The robot's torso stands on a single square steel tube, and its legs are two posts. This part joins them.

Take the torso tube's axis as zero. The tube is 31.75 mm square and stands on top of the part. Each leg ends in a flat 64 mm square flange at 101 mm to the left or right, with four M6 threads on a 46 mm square. Leads come up through the middle of each flange and need a guarded way: our snap-in grommet fits a 24 mm hole in up to 6.5 mm of panel. The pelvis cover leaves 280 mm across and 100 mm front to back.

A push at the shoulders with a loaded tray bends the joint by 46 N m forward, or 23 N m sideways. The loaded tray and the arms alone give 23 N m forward, and the tray must not visibly sag. The torso has to come off the legs for transport. 150 a year.

The forward moment twists this part between the torso tube and each flange, so thickness matters most. I use a flat plate of S235, 6.35 mm thick, laser cut to 266 x 64 mm. It just covers both flanges, and steel lets the torso tube be welded straight on.

Each half takes 23 N m of twist over 53 mm of free plate. The shear stress is 23,000 / (0.31 x 64 x 6.35²) = 29 N/mm². Under tray and arms alone the plate turns by less than 0.1°, which is under 1 mm at half a metre.

Eight 6.6 mm holes match the flange threads, so eight screws join the torso to the legs. Two 24 mm holes take the grommets, whose limit of 6.5 mm the plate just meets. There is also a 12 mm hole in the middle, under the tube. The corners are rounded to 8 mm.

The part in build123d (millimetres):

```python
"""Waist plate."""

from build123d import *

SIDES = LEFT, RIGHT = (-1, 1)  # along x
CUT = Mode.SUBTRACT
PLATE = 6.35
CLEAR = {3: 3.4, 4: 4.5, 5: 5.5, 6: 6.6, 8: 8.5}
CABLE_WAY = 24
LEG_X = 101
FLANGE = 64
FLANGE_HOLES = 46


def corners(x, y):
    return [(a * x, b * y) for a in SIDES for b in SIDES]


def pair(x, y):
    return [(side * x, y) for side in SIDES]


def drill(places, d):
    """Holes along z, through whatever stands there."""
    return [Pos(*tuple(at)[:2], -200) * Solid.make_cylinder(d / 2, 1800) for at in places]


FLANGE_BOLTS = [(side * LEG_X + x, y) for side in SIDES for x, y in corners(FLANGE_HOLES / 2, FLANGE_HOLES / 2)]

with BuildPart() as plate:
    with BuildSketch():
        RectangleRounded(2 * LEG_X + FLANGE, FLANGE, 8)
    extrude(amount=PLATE)
    add(drill(FLANGE_BOLTS, CLEAR[6]) + drill(pair(LEG_X, 0), CABLE_WAY) + drill([(0, 0)], 12), mode=CUT)

result = plate.part
```
